Our spraying drone's frame is a sandwich: four arm clamps between two plates. Please design the upper plate. Datum: its centre, x to the right, y to the tail.

The arms leave on the diagonals. On each, a clamp meets the plate from 104 to 174 mm out, with three flat ridges, each 8 mm wide and together 56 mm across. It has M4 bolts at 110 and 168 mm, 24 mm to either side of the diagonal, and a 5 mm dowel at 122 mm that stands 2.5 mm proud, 0.5 mm of it chamfer. At peak thrust each clamp pushes inward with up to 3.3 kN.

On top stand posts with M3 screws at (±92, ±24) and (±56, ±113). A circuit board in a tray, 143 mm across its corners, must lift out through the middle. Leads rise near x = ±123, y = ±24. Spray mist reaches everything. We need 400 a year.

A flat piece full of openings suits the laser, so it is cut from 3 mm 7075-T6. Only the dowel holes are drilled and reamed in a jig, to 5.03 mm, because they set where the arms stand. Bare 7075 would pit in the spray mist, so the plate is anodised after reaming; 5.03 mm is the size with that coat on.

A dowel's straight part reaches 2 mm into the plate. If it took the whole push alone, it would bear with 3,300 / (5 x 2) = 330 MPa, below the alloy's yield of about 500. The bolts' friction takes a share as well.

The middle is a 146 mm round well, so the 143 mm tray comes out. Windows of 24 x 76 mm at both sides pass the leads; the same windows at nose and tail only save mass. The outline is a 294 mm square with its corners cut off 2 mm beyond the clamps' ends, so each clamp is covered over its full length.

The model, in OpenSCAD:

```openscad
// Upper plate.

$fn = 96;

eps = 0.01;
QUARTERS = [[1, 1], [-1, 1], [-1, -1], [1, -1]];
ARM_ANGLES = [-45, 45, 135, -135];  // right front, right rear, left rear, left front
CLEAR_3 = 3.4;  // clearance holes, ISO 273 medium
CLEAR_4 = 4.5;
UPPER_T = 3;
ROOT_X = [104, 174];
ROOT_BOLT_Y = 24;
ROOT_BOLT_X = [110, 168];
ROOT_PIN = [5, 12];
ROOT_PIN_X = 122;
ROOT_PIN_HOLE = ROOT_PIN[0] + 0.03;
UPPER_HALF = 147;
UPPER_WELL = 73;  // the board lifts out through the well
UPPER_WINDOW = [120, 24, 76];
DECK_POSTS = [for (p = [[92, 24], [56, 113]], q = QUARTERS) [q[0] * p[0], q[1] * p[1]]];  // the screws of the posts on top

// A half outline on +x, closed by its mirror image.
function both_sides(half) =
    concat(half, [for (i = [len(half) - 1 : -1 : 0]) [-half[i][0], half[i][1]]]);

module rounded(r) {
    offset(r = r) offset(delta = -r) children();
}

module on_arms(xs, ys) {
    for (a = ARM_ANGLES, x = xs, y = ys)
        rotate(a) translate([x, y]) children();
}

module upper_plate_blank() {
    corner = (ROOT_X[1] + 2) * sqrt(2) - UPPER_HALF;
    difference() {
        rounded(4)
            polygon(both_sides([
                [corner, -UPPER_HALF],
                [UPPER_HALF, -corner],
                [UPPER_HALF, corner],
                [corner, UPPER_HALF]
            ]));
        circle(r = UPPER_WELL, $fn = 360);
        for (a = [0 : 90 : 270])
            rotate(a) translate([UPPER_WINDOW[0], 0])
                rounded(10) square([UPPER_WINDOW[1], UPPER_WINDOW[2]], center = true);
        on_arms(ROOT_BOLT_X, [ROOT_BOLT_Y, -ROOT_BOLT_Y]) circle(d = CLEAR_4);
        for (p = DECK_POSTS)
            translate(p) circle(d = CLEAR_3);
    }
}

thickness = UPPER_T;

difference() {
    linear_extrude(thickness) upper_plate_blank();
    on_arms([ROOT_PIN_X], [0])
        translate([0, 0, -eps]) cylinder(d = ROOT_PIN_HOLE, h = thickness + 2 * eps);
}
```
